- In a drone's wing a thick spar tube ends partway out and a thinner one carries on beside it. Two ribs, 180 apart, tie them; this is the inboard one.
- Datum: underside of the outer wing panel, y forward, z up.
- At this rib the 14 mm tube is centred on y 15, z 11.3, and the 8 mm tube on y -5, z 9.5.
- The hollow is open from z 2, where a skin closes it, to about z 26.5 over the thick tube, under a curved foam back.
- A servo lead passes at y -27.
- At 4 g the wing tip puts up to 5.3 N m through the pair, counting no relief from its own mass, so here the thin tube presses down with 29 N.
- One in each wing, 40 a year.

The rib passes 29 N between two tubes 20 mm apart, a moment of 580 N mm. In 3 mm birch plywood, about 24 mm high, the stress is near 5 MPa even through the large hole, counting nothing for the tube that fills it. Thinner stock would do for strength, but 3 mm gives the epoxy a longer grip on each tube.

Both holes are 0.3 mm larger than their tubes, for a glue film all round. The large one sits 0.3 mm higher than it would at the wing's kink, because the outer panel droops away from that tube. Between the holes 8.8 mm of wood remains.

The top follows the curved foam and the bottom stops just above the skin, so the rib is also bonded to the panel. It ends at y -12.5, clear of the servo lead. Laser cutting sets both holes in one pass, and with them the tubes' spacing.

The model, in build123d:

```python
"""Inner splice rib, drawn flat: x here is the wing's y (forward), y here is the wing's z (up), and the thickness lies along the span."""

import math
from build123d import *

PLY = 3
GLUE = 0.05  # bond line against foam, which gives
SEAT = 0.15  # on each side of what goes into a printed or laser-cut seat
ROOT_LE, ROOT_CHORD, TIP_LE, TIP_CHORD = 88, 250, 43, 190
OUTER_SPAN = 577
DROOP = 1.3
FOIL_BACK = [(0, 0.028), (0.012, 0.052), (0.05, 0.079), (0.1, 0.096), (0.2, 0.113), (0.3, 0.117), (0.4, 0.114), (0.5, 0.105), (0.6, 0.092), (0.7, 0.073)]
FOIL_TAIL, FOIL_FLAT = 0.008, 0.06  # trailing edge's thickness; where the flat underside begins
TOP_SKIN, SKIN_T = 2.5, 2
OUTER_BAYS = [(12, 70), (74, 134), (138, 195), (199, 268), (272, 341), (345, 415), (419, 488), (492, 562)]
SERVO_BAY = 2
MAIN_SPAR = (14, 12, 15, 11)  # outside, bore, y, height over the underside
TIP_SPAR = (8, 6, -5, 9.5)
SPLICE_X, SPLICE_Y = (OUTER_BAYS[0][0] + GLUE, OUTER_BAYS[SERVO_BAY][1] - GLUE - PLY), (-12.5, 30)  # inboard faces of the splice ribs; their ends


def foil_curves(le, chord):
    """The curved back and chin of a section, both from the leading edge, as (y, z)."""
    back = [Vector(le - f * chord, h * chord) for f, h in FOIL_BACK]
    flat = Vector(le - FOIL_FLAT * chord, 0)
    return (Edge.make_spline(back, [Vector(0, 1), (Vector(le - chord, FOIL_TAIL * chord) - back[-1]).normalized()], scale=False),
            Edge.make_bezier(back[0], Vector(le, 0), flat))


def airfoil(le, chord):
    back, chin = foil_curves(le, chord)
    with BuildSketch() as foil:
        with BuildLine():
            add([back, chin])
            Polyline(back @ 1, (le - chord, FOIL_TAIL * chord), (le - chord, 0), chin @ 1)
        make_face()
    return foil.sketch


def taper(x):
    """Leading edge and chord of an outer panel."""
    return ROOT_LE + (TIP_LE - ROOT_LE) * x / OUTER_SPAN, ROOT_CHORD + (TIP_CHORD - ROOT_CHORD) * x / OUTER_SPAN


x = SPLICE_X[0]

lift = (x + PLY / 2) * math.tan(math.radians(DROOP))
with BuildPart() as rib:
    with BuildSketch():
        with Locations((0, -TOP_SKIN - GLUE)):
            add(airfoil(*taper(x + PLY)))
        with Locations((SPLICE_Y[0], SKIN_T + GLUE)):
            Rectangle(SPLICE_Y[1] - SPLICE_Y[0], 40, align=Align.MIN, mode=Mode.INTERSECT)
        for (d, _, y, z), up in ((MAIN_SPAR, lift), (TIP_SPAR, 0)):
            with Locations((y, z + up)):
                Circle(d / 2 + SEAT, mode=Mode.SUBTRACT)
    extrude(amount=PLY)

result = rib.part
```
